A gearmotor's output shaft has two ends joined by a 2 mm hardened steel pin, and this is the end away from the wheel. Measured outward from the case's seam, a brass sleeve on the pin stops at 6.85 mm, the pin ends at 15 mm, and the plastic case wall lies from 8.2 to 9.5 mm with a 7.2 mm bore; standard fittings for a 5.4 mm shaft with flats 3.7 mm apart must seat at 10.5 mm and go on as far as 18.5 mm. It turns at 200 rpm, carries up to 46 N sideways when someone leans on the car, and is needed 8,000 times a year.

The stub rubs on an ABS wall and grips a steel pin, so I mould it in acetal, which slides well and keeps some spring.

A 7 mm journal runs in the case wall. At 46 N its pressure is 46 / (7 x 1.3) = 5 MPa. Behind it a 9 mm flange, 1.2 mm thick, takes end thrust and leaves 0.15 mm of play to the wall. Its other face meets the brass sleeve, which sets the shaft's width. The journal ends at 10.5 mm as the shoulder for fittings, and the two-flat end follows, with a 0.4 mm chamfer.

The bore tapers from 2.04 to 1.94 mm over its first 4.7 mm, which leads the pin in straight. Only the last 3.4 mm or so grips fully, with 0.06 mm of interference.

The model, in CadQuery:

```python
"""Shaft stub."""

from math import radians, tan
import cadquery as cq

PIN_DRAFT = 0.6
FRAME_GAP = 19
CASE_H = FRAME_GAP / 2
CASE_FLOOR = 1.3
ROOM_H = CASE_H - CASE_FLOOR
OUTPUT_PIN_D = 2
OUTPUT_PIN_L = 30
END_PLAY = 0.15
STACK = ROOM_H - END_PLAY
SLEEVE_L = 12
SECOND_TOP = 5
GEAR_FACE = SECOND_TOP + END_PLAY
STUB_FACE = SLEEVE_L - GEAR_FACE
JOURNAL_D, SHOULDER_Z, FLANGE_D = 7, 10.5, 9
SHAFT_D, SHAFT_FLATS, SHAFT_TIP = 5.4, 3.7, 18.5  # the TT gearmotor's two-flat shaft
PIN_PRESS = 0.06


def post(d, low, high):
    """A round from low to high, d across."""
    return cq.Workplane("XY", origin=(0, 0, low)).circle(d / 2).extrude(high - low)


def two_flats(d, flats, low, high):
    section = cq.Workplane("XY", origin=(0, 0, low)).rect(flats, d + 1).extrude(high - low)
    return post(d, low, high).intersect(section)


def pin_seat(low, floor):
    press_r = (OUTPUT_PIN_D - PIN_PRESS) / 2
    lead_r, lead_l = (OUTPUT_PIN_D + 0.04) / 2, 4.7  # leads the pin in
    return (
        cq.Workplane("XZ")
        .polyline([
            (0, low),
            (lead_r, low),
            (lead_r - lead_l * tan(radians(PIN_DRAFT)), low + lead_l),
            (press_r, low + lead_l),
            (press_r, floor),
            (0, floor),
        ])
        .close()
        .revolve(360, (0, 0, 0), (0, 1, 0))
    )


def shaft_end(low, flange, floor):
    """Thrust flange, journal and two-flat end, with the seat of the pin that joins the two ends."""
    return (
        post(FLANGE_D, flange, STACK)
        .union(post(JOURNAL_D, STACK, SHOULDER_Z))
        .union(two_flats(SHAFT_D, SHAFT_FLATS, SHOULDER_Z, SHAFT_TIP))
        .cut(pin_seat(low, floor))
    )


stub = shaft_end(STUB_FACE, STUB_FACE, OUTPUT_PIN_L / 2)
result = stub.faces(">Z").edges().chamfer(0.4)
```
